Two parallel rails on top of a robot carrier hold everything it carries: an arm on a frame, and a plate with a computer and a battery pack. Design one rail; the second is the same.

Places are along the rail, from its rearmost hold-down screw.
- Hold-down: M6 × 16 button screws (10.5 mm heads) at 0, 250 and 805 mm. They pass a 1.5 mm cover sheet into 6 mm thick threaded bars.
- The tub's side plate supports the rail from below along its length.
- Frame: M8 bolts at −32 and 418 mm. Plate: M8 bolts at 455 and 820 mm. Users shift both, so these places must be adjustable.
- The deck runs from −127 to 847 mm.
- The swinging arm can lift one frame bolt with 750 N.
- Outdoors. 40 a year.

Bolts that users shift call for a T-slot rather than drilled holes. Stock slotted profile has one ready made, so I saw 40 × 20 mm profile of 6063-T6 to 900 mm. It runs from −58 to 842 mm, which holds every bolt and stays on the deck.

The worst pull is at the frame bolt at 418 mm, between hold-downs at 250 and 805 mm. 750 N there bends the rail with 88 N m. Its section modulus is about 1,600 mm³, so the stress is 55 MPa, well within this alloy.

The hold-down screws sit inside the slot, where they don't obstruct what lies on top. The slot's mouth is only 8.2 mm wide, so its lips are opened to 11.5 mm at three places to let the heads in. Below, 6.6 mm holes pass the 8 mm floor. An M6 × 16 screw then reaches 6.5 mm down, through the full thread of the bar.

The model, in CadQuery:

```python
"""Deck rail.

x runs across the rail, y up from its underside and z rearward from the middle of its length; the rearmost hold-down screw is at z = 392.
TIES and RAIL_FROM are measured forward from the carrier's rear axle, which lies 35 mm ahead of that screw.
"""

import cadquery as cq

TIES = (-35, 215, 770)
PROFILE = 40
SLOT = 8.2
SLOT_LIP = 3
SLOT_ROOM = 21
SLOT_DEPTH = 12
RAIL_FROM = -93
RAIL_LENGTH = 900
RAIL_HEIGHT = 20
CLEAR = {3: 3.4, 4: 4.5, 5: 5.5, 6: 6.6, 8: 9}


def slot_outline(face):
    """A T-slot that opens toward +y in a face at that height."""
    right = [(SLOT / 2, face + 1), (SLOT / 2, face - SLOT_LIP), (SLOT_ROOM / 2, face - SLOT_LIP), (SLOT_ROOM / 2, face - SLOT_DEPTH + 5), (SLOT_ROOM / 2 - 5, face - SLOT_DEPTH)]
    return right + [(-x, y) for x, y in right[::-1]]


def rounded_bars(places, width, height, radius):
    return (
        cq.Workplane("XY", origin=(0, 0, -RAIL_LENGTH / 2))
        .pushPoints(places)
        .rect(width, height)
        .extrude(RAIL_LENGTH)
        .edges("|Z")
        .fillet(radius)
    )


def deck_rail_holes(face, d, depth):
    places = [(0, RAIL_FROM + RAIL_LENGTH / 2 - y) for y in TIES]
    return cq.Workplane("XZ", origin=(0, face, 0)).pushPoints(places).circle(d / 2).extrude(depth)


side_x = (PROFILE - 9.5) / 2
floor_x = (PROFILE / 2 - 3) / 2
floor_y = (RAIL_HEIGHT - SLOT_DEPTH) / 2

slot = (
    cq.Workplane("XY", origin=(0, 0, -RAIL_LENGTH / 2))
    .polyline(slot_outline(RAIL_HEIGHT))
    .close()
    .extrude(RAIL_LENGTH)
)

rail = (
    rounded_bars([(0, RAIL_HEIGHT / 2)], PROFILE, RAIL_HEIGHT, 1.5)
    .cut(rounded_bars([(-side_x, RAIL_HEIGHT / 2), (side_x, RAIL_HEIGHT / 2)], 5, RAIL_HEIGHT - 5, 1))
    .cut(slot)
    .cut(rounded_bars([(-floor_x, floor_y), (floor_x, floor_y)], 4, 3.2, 1))
    .cut(deck_rail_holes(RAIL_HEIGHT - SLOT_DEPTH, CLEAR[6], RAIL_HEIGHT - SLOT_DEPTH))
    .cut(deck_rail_holes(RAIL_HEIGHT, 11.5, SLOT_LIP + 0.5))
)

result = rail
```
